A rover's open gear train uses the same 16-tooth gear in four places. Teeth are module 1 with a 20 degree pressure angle. It meshes with an acetal gear of 24 teeth at 20.25 mm between centres, with an acetal pinion of 8 teeth at 12 mm, and with its own copy at 16 mm. It slides by hand onto a cross axle, 4.75 mm over arms of 1.84, must turn with it and must stay where it is put. It has 8 mm along the axle. Blocked wheels put up to 147 N mm on it; in normal use it turns at 200 to 420 rpm, dry, in room air of any humidity. 200,000 a year.

Dry running against acetal suggests a different plastic, so I take PA6. In the third mesh it runs on its own kind, and wear there is to be tested.

At 147 N mm the tooth force is 147 / 8 = 18 N. On a 3.7 mm face with a form factor near 0.3 that gives about 16.5 MPa, well within PA6. Teeth are thinned by 0.16 for backlash, and the tips stand at 17.8.

PA6 grows in moist air, and a bore that fits all over would then slip or jam. The cross bore is therefore clear of the axle, 4.85 by 1.92, and four short ribs grip the arms' tips at 4.68. That is 0.04 tighter than I would set for acetal.

The hub is 7.4 across and 7.8 long, so the gear stands square in its 8 mm. A 1.9 web joins it to the rim. The mould parts in the middle, and the gate is on the hub, off the teeth.

The part in FreeCAD (millimetres):

```python
"""Gear 16."""

import math
import FreeCAD as App
import Part
from FreeCAD import Vector

PITCH = 8
PLAY = 0.2
SEAT = 4.8
MODULE_W = PITCH - PLAY
CROSS_BORE = (4.85, 1.92)  # over the arms, and an arm's width
CROSS_RIB = (4.72, 0.5, 1.6)  # between the ribs that grip the arms' tips; a rib's width and length
PA6_SWELL = 0.04  # the ribs of a PA6 hub stand closer by what it grows in moist air
BUSH_D = 7.4
GEAR_MODULE = 1
SPUR_TEETH = 16
GEAR_FACE = 3.7
GEAR_WEB = 1.9
GEAR_RIM = 2.8  # from the pitch circle inward
BACKLASH = 0.16


def cross(across, arm):
    """Section of a cross axle, or of its bore."""
    r, h = across / 2, arm / 2
    reach = math.sqrt(r**2 - h**2)
    edges = []
    for k in range(4):
        turn = App.Rotation(Vector(0, 0, 1), 90 * k)
        points = ((reach, -h), (r, 0), (reach, h), (h, h), (h, reach))
        a, b, c, d, e = [turn.multVec(Vector(x, y, 0)) for x, y in points]
        edges += [Part.Arc(a, b, c).toShape(), Part.makeLine(c, d), Part.makeLine(d, e)]
    return Part.Face(Part.Wire(edges))


def grip_ribs(closer=0):
    """Four short ribs along z, about their middle, that grip the tips of a cross axle; a hand slides it through with some 12 N."""
    between, width, length = CROSS_RIB
    low = Vector(0, 0, -length / 2)
    ribs = cross(CROSS_BORE[0] + PLAY, width).translated(low).extrude(Vector(0, 0, length))
    return ribs.cut(Part.makeCylinder((between - closer) / 2, length, low))


def cross_bore(z0, z1, closer=0):
    """The bore of a hub: clear of the axle but for its ribs, with a lead-in at both ends."""
    bore = cross(*CROSS_BORE).translated(Vector(0, 0, z0)).extrude(Vector(0, 0, z1 - z0))
    for z, way in ((z0, 1), (z1, -1)):
        bore = bore.fuse(Part.makeCone(SEAT / 2 - 0.4, SEAT / 2 - 1.2, 0.8, Vector(0, 0, z), Vector(0, 0, way)))
    return bore.removeSplitter().cut(grip_ribs(closer))


def teeth(module, count, angle=20, addendum=1.0, dedendum=1.25, thinner=0.0, shift=0.0):
    """Outline of an involute gear with a tooth on +x; its profile shift is in modules."""
    involute = lambda a: math.tan(a) - a
    pitch_r, alpha = module * count / 2, math.radians(angle)
    base, root, tip = pitch_r * math.cos(alpha), pitch_r - (dedendum - shift) * module, pitch_r + (addendum + shift) * module
    half = lambda r: (math.pi / 2 + 2 * shift * math.tan(alpha)) / count - thinner / 2 / pitch_r + involute(alpha) - involute(math.acos(min(base / r, 1)))
    at = lambda r, a: Vector(r * math.cos(a), r * math.sin(a), 0)
    foot = base if base > root + 0.2 * module else root
    radii = (foot, (foot + tip) / 2, tip)
    edges = []
    for k in range(count):
        middle, step = 2 * math.pi * k / count, 2 * math.pi / count
        if foot > root:
            edges.append(Part.makeLine(at(root, middle - half(root)), at(foot, middle - half(foot))))
        edges.append(Part.Arc(*[at(r, middle - half(r)) for r in radii]).toShape())
        edges.append(Part.Arc(*[at(tip, middle + side * half(tip)) for side in (-1, 0, 1)]).toShape())
        edges.append(Part.Arc(*[at(r, middle + half(r)) for r in reversed(radii)]).toShape())
        if foot > root:
            edges.append(Part.makeLine(at(foot, middle + half(foot)), at(root, middle + half(root))))
        edges.append(Part.Arc(at(root, middle + half(root)), at(root, middle + step / 2), at(root, middle + step - half(root))).toShape())
    return Part.Face(Part.Wire(edges))


def webbed(count, shift=0.0):
    """A gear's toothed rim and its web."""
    outline = teeth(GEAR_MODULE, count, addendum=0.9, thinner=BACKLASH, shift=shift)
    gear = outline.translated(Vector(0, 0, -GEAR_FACE / 2)).extrude(Vector(0, 0, GEAR_FACE))
    for way in (1, -1):
        gear = gear.cut(Part.makeCylinder(GEAR_MODULE * count / 2 - GEAR_RIM, GEAR_FACE, Vector(0, 0, way * GEAR_WEB / 2), Vector(0, 0, way)))
    return gear


gear = webbed(SPUR_TEETH)
gear = gear.fuse(Part.makeCylinder(BUSH_D / 2, MODULE_W, Vector(0, 0, -MODULE_W / 2))).removeSplitter()
gear = gear.cut(cross_bore(-MODULE_W / 2, MODULE_W / 2, PA6_SWELL))

result = gear.removeSplitter()
Part.show(result)
```
